Design the piece that joins a servo motor to the wall of a robot joint and keeps the reducer's grease in. Measured from the reducer's seat at z = 0, the wall has an 85 mm bore and ends at z = 22, with five M5 threads on a 128 mm circle; fourteen screw heads lie sunk in it on a 100 mm circle. The motor's face belongs at z = 33. It has a 90 mm square flange, a pilot 80 mm across and 6 mm long, and four M6 screws on a 100 mm circle. A neck of 25 mm turns in the middle, in a 25 x 40 x 7 shaft seal, and the 80.5 mm wave generator on it must come out together with the motor. O-rings of 3.1 mm cord, 74.4 and 79.4 mm inside, are stocked. Peak motor torque is 5.8 N m, and 2,000 pieces a year are needed.

Everything here is round and concentric, so it is turned from both ends in 6061-T6, and the screw holes follow on the mill. At 5.8 N m strength decides nothing.

An 85 mm spigot, 12 mm long, centres the piece in the wall. Since the wave generator is smaller than that bore, motor, adapter and generator leave as one unit. The 140 mm flange is 11 mm thick, which puts the motor's face at z = 33, and it covers the sunk screw heads.

Three seals close the joint. The shaft seal sits in a 40 mm bore, 7 mm deep. The larger O-ring lies in a groove with an 80 mm root, where 2.5 mm of height squeezes the 3.1 mm cord. The smaller one lies under the motor's pilot: the recess is 8.4 mm deep and the pilot 6 mm long, so 2.4 mm is left for the cord.

The motor's M6 threads go through the flange, and the five wall screws have 5.5 mm holes.

The part in build123d (millimetres):

```python
"""Motor adapter."""

import math
from collections import namedtuple
from math import acos, cos, degrees, radians, sin, tan
from build123d import *

Cut = namedtuple("Cut", "kind name side level at size depth")
Round = namedtuple("Round", "outside inside grooves", defaults=((), ()))
Motor = namedtuple("Motor", "side corners plate pilot spigot circle screw stator brake length shaft reach key socket seal")
Reducer = namedtuple("Reducer", "ring hub seal cam neck length floor wall adapter o_ring screw hub_holes ring_holes motor ratio")


def polar(radius, angle, centre=(0, 0)):
    return centre[0] + radius * cos(radians(angle)), centre[1] + radius * sin(radians(angle))


def ring(circle, count, start=0, centre=(0, 0)):
    return [polar(circle / 2, start + 360 * k / count, centre) for k in range(count)]


CENTRE = [(0, 0)]
SNUG = 0.02
LEAD_IN = 0.5
PITCH = {3: 0.5, 4: 0.7, 5: 0.8, 6: 1, 8: 1.25, 10: 1.5, 12: 1.75, 16: 2}
CLEAR = {3: 3.4, 4: 4.5, 5: 5.5, 6: 6.6, 8: 9, 12: 13, 16: 18}
MEDIUM = Motor(90, 116, 8, 80, 6, 100, 6, 88, 126, 160, 14, 24, (5, 14), 17, (17, 30, 7))
SIZE_32 = Reducer(146, 110, 120, 79.5, 25, 30, 4, 22, 11, (94, 2), 5, ring(100, 14), ring(133, 12, 15), MEDIUM, 100)
SPIGOT_32 = 85
ADAPTER_SCREWS = ring(128, 5)
ADAPTER = Round([(SPIGOT_32 - SNUG, 10), (SPIGOT_32 - SNUG, 22), (140, 22), (140, 33)],
                [(40, 10), (40, 17), (30, 17), (30, 24.6), (MEDIUM.pilot, 24.6), (MEDIUM.pilot, 33)], [(80, 13.5, 17.6)])


def adapter_cuts(unit, screw, places):
    top, motor = unit.wall + unit.adapter, unit.motor
    return [Cut("drill", "adapter screws", "+Z", top, places, CLEAR[screw], unit.adapter),
            Cut("tap through", "motor screws", "+Z", top, ring(motor.circle, 4, 45), motor.screw, unit.adapter)]


ADAPTER_CUTS = adapter_cuts(SIZE_32, 5, ADAPTER_SCREWS)
AXES = {"X": Vector(1, 0, 0), "Y": Vector(0, 1, 0), "Z": Vector(0, 0, 1)}
CUT = Mode.SUBTRACT


def on(axis, level):
    """The sketch plane across an axis: (y, z) on X, (x, z) on Y, (x, y) on Z."""
    return {"X": Plane.YZ.offset(level), "Y": Plane.XZ.offset(-level), "Z": Plane.XY.offset(level)}[axis]


def outward(side):
    return AXES[side[1]] * (1 if side[0] == "+" else -1)


def outline(size, at=CENTRE, corner=0):
    """A sketch at each place: a circle for a number, a rectangle for (width, height), else a polygon of (u, v, radius)."""
    with BuildSketch() as one:
        if isinstance(size, list):
            Polygon(*(c[:2] for c in size), align=None)
            for u, v, radius in (c for c in size if len(c) > 2 and c[2]):
                fillet(one.vertices().sort_by_distance((u, v, 0))[0], radius)
        elif isinstance(size, tuple):
            RectangleRounded(*size, corner) if corner else Rectangle(*size)
        else:
            Circle(size / 2)
    with BuildSketch() as pattern:
        with Locations(*at):
            add(one.sketch)
    return pattern.sketch


def pad(axis, start, end, sketch, mode=Mode.ADD, draft=0, edge=0):
    """Extrudes a sketch from one level to another, with draft and a radius on the far edge."""
    way = AXES[axis] * (1 if end > start else -1)
    for face in (on(axis, start) * sketch).faces():
        with BuildPart() as feature:
            extrude(face if face.normal_at().dot(way) > 0 else -face, abs(end - start), taper=draft)
            if edge:
                fillet(feature.faces().sort_by(Axis((0, 0, 0), way))[-1].edges(), edge)
        add(feature.part, mode=mode)


def spun(rows, places=(Location(),), mode=Mode.ADD):
    """Revolves (diameter, z, radius) rows about z, at each place."""
    with BuildPart() as feature:
        revolve((Plane.XZ * outline([(d / 2, *rest) for d, *rest in rows])).faces(), Axis.Z)
    add([place * feature.part for place in places], mode=mode)


def mouths(side, level, at):
    """A frame at each place on a face, with z out of the metal."""
    return [Plane(on(side[1], level).from_local_coords(p), z_dir=outward(side)).location for p in at]


def with_lead_ins(rows, way):
    """Turned rows with a chamfer on each proud corner, screw holes apart; way is 1 outside and -1 in a bore."""
    closed, result = [(rows[0][0] - 9 * way, rows[0][1]), *rows, (rows[-1][0] - 9 * way, rows[-1][1])], []
    for before, (d, z), after in zip(closed, closed[1:], closed[2:]):
        if d < 6:
            result.append((d, z))
        elif before[1] == z and after[0] == d and (d - before[0]) * way > 2:
            result += [(d - 2 * LEAD_IN * way, z), (d, z + LEAD_IN)]
        elif after[1] == z and before[0] == d and (d - after[0]) * way > 2:
            result += [(d, z - LEAD_IN), (d - 2 * LEAD_IN * way, z)]
        else:
            result.append((d, z))
    return result


def turned(section):
    axis = [(0, section.outside[0][1]), (0, section.outside[-1][1])]
    spun([*with_lead_ins(section.outside, 1), *reversed(with_lead_ins(section.inside, -1) if section.inside else axis)])
    for root, start, end in section.grooves:
        spun([(root, start), (root + 8, start), (root + 8, end), (root, end)], mode=CUT)


def pilot_hole(cut):
    """Diameter and full depth of the drill that goes before a blind tap or reamer."""
    return (cut.size - PITCH[cut.size], cut.depth + 3 * PITCH[cut.size]) if cut.kind == "tap" else (round(cut.size - 0.2, 1), cut.depth + (0.6 if cut.kind == "flat ream" else 1))


def machined(cuts):
    """Cuts the faces, seats and holes of a list."""
    for cut in cuts:
        kind, _, side, level, at, size, depth = cut
        axis, out, places = side[1], 1 if side[0] == "+" else -1, mouths(side, level, at)
        if kind in ("face", "disc"):
            pad(axis, level, level + out * (depth + 1), outline(size, at), CUT)
        elif kind in ("pocket", "notch"):
            pad(axis, level + out, level - out * depth, outline(size, at, min(size) / 2 - 0.01 if kind == "notch" else 10.5), CUT)
        elif kind == "recess":
            for u, v in at:
                pad(axis, level + out, level - out * depth, Pos(u, v) * Rot(0, 0, degrees(math.atan2(v, u))) * outline(size), CUT)
        elif kind == "flats":
            with BuildSketch() as waste:
                Circle(max(size))
                Rectangle(*size, mode=CUT)
            pad(axis, level, level - out * depth, waste.sketch, CUT)
        elif kind == "groove":
            spun([(size[0], 1), (size[1], 1), (size[1], -depth), (size[0], -depth)], places, CUT)
        elif kind in ("tap", "ream", "flat ream"):
            drill, deep = pilot_hole(cut)
            spun([(0, 0), (size, 0), (size, -depth), (drill, -depth), (drill, -deep), (0, -deep - drill / 2 * tan(radians(20)) * (kind != "flat ream"))], places, CUT)
        elif kind in ("bore", "chamfer"):
            spun([(0, 1), (size, 1), (size, 0), (size + 2 * LEAD_IN, 0), (size, -LEAD_IN), (size, -depth), (0, -depth)], places, CUT)
        else:
            floor = -depth - (0 if kind in ("sink", "round", "register") else 2 * PITCH[size] + 1 if "tap" in kind else 1)
            spun([(0, 1), (size, 1), (size, floor), (0, floor)], places, CUT)


def toothed(gear):
    """Cuts the gaps of a 20 degree involute gear, with a tooth on +x."""
    module, teeth, shift = gear[:3]
    pitch, slope = module * teeth / 2, radians(20)
    base, root, tip = pitch * cos(slope), pitch + (shift - 1.25) * module, pitch + (shift + 1.05) * module
    half_tooth = 90 / teeth + degrees((shift * module * tan(slope) - gear.play / 4) / pitch)

    def flank(radius, side):
        roll = acos(min(base / radius, 1))
        half_gap = 180 / teeth - half_tooth + degrees(tan(roll) - roll - tan(slope) + slope)
        return polar(radius, 180 / teeth + side * half_gap)

    foot = max(base, root)
    with BuildSketch() as gap:
        with BuildLine():
            for side in (-1, 1):
                Spline(*(flank(foot + (tip - foot) * (k / 6) ** 1.5, side) for k in range(7)))
                if foot > root:
                    Line(flank(root, side), flank(foot, side))
            Line(flank(root, -1), flank(root, 1))
            Polyline(flank(tip, -1), polar(tip + module, 180 / teeth), flank(tip, 1))
        make_face()
    with BuildPart() as cutter:
        pad("Z", gear.start, gear.end, gap.sketch)
    add([Rot(0, 0, 360 * k / teeth) * cutter.part for k in range(teeth)], mode=CUT)


section = ADAPTER
cuts = ADAPTER_CUTS
gear = None

with BuildPart() as piece:
    turned(section)
    machined(cuts)
    if gear:
        toothed(gear)

result = piece.part
```
